In the power box of a cargo drone, one bar for each pole joins two batteries to eight motor controllers: 2,000 bars a year, and both poles should use the same one. From the bar's middle, the batteries' M8 lugs sit at ±146 mm. The controllers' M6 lugs or fuses, up to 14 mm wide, lie at ±60, 77, 94 and 111 mm. The box carries the bar on bosses at ±40 mm, with 4.2 mm screws, and leaves 330 mm of length. Each battery feeds 308 A in hover and 680 A for ten seconds. The box is closed, and vibration is constant.

Each battery feeds its own end, and the four taps beside it draw that current off, so no section carries more than one battery's 308 A. Copper flat of 20 x 8 mm keeps 14 x 8 = 112 mm² beside the outermost M6 thread, or 2.8 A/mm² in hover and 6 for ten seconds. That is low enough for a closed box.

The 8 mm thickness also gives the screws their thread: eight turns of M6 and six of M8, tapped straight through. So no nuts are needed behind the bar, where no spanner reaches.

It is 318 mm long, which leaves 9 mm beyond each M8 thread and 6 mm to the box at either end. Two 4.5 mm holes take the mounting screws. The pattern is symmetrical, so one bar serves both poles either way round. It is sawn, drilled and tapped.

The part in build123d (millimetres):

```python
"""Busbar."""

from build123d import *

BUS_L = 318
BUS_W = 20
BUS_T = 8
BUS_BOLT = 40
FEED_XS = (60, 77, 94, 111)
PACK_LEAD_X = 146
UP = (Align.CENTER, Align.CENTER, Align.MIN)
CLEARANCE = {3: 3.4, 4: 4.5, 5: 5.5, 6: 6.6, 8: 9, 10: 11, 12: 13}
FEED_TAPS = [s * x for s in (1, -1) for x in FEED_XS]

with BuildPart() as bar:
    Box(BUS_L, BUS_W, BUS_T, align=UP)
    for xs, d in (((BUS_BOLT, -BUS_BOLT), CLEARANCE[4]), (FEED_TAPS, 6), ((PACK_LEAD_X, -PACK_LEAD_X), 8)):
        with Locations([(x, 0) for x in xs]):
            Hole(d / 2)

result = bar.part
```
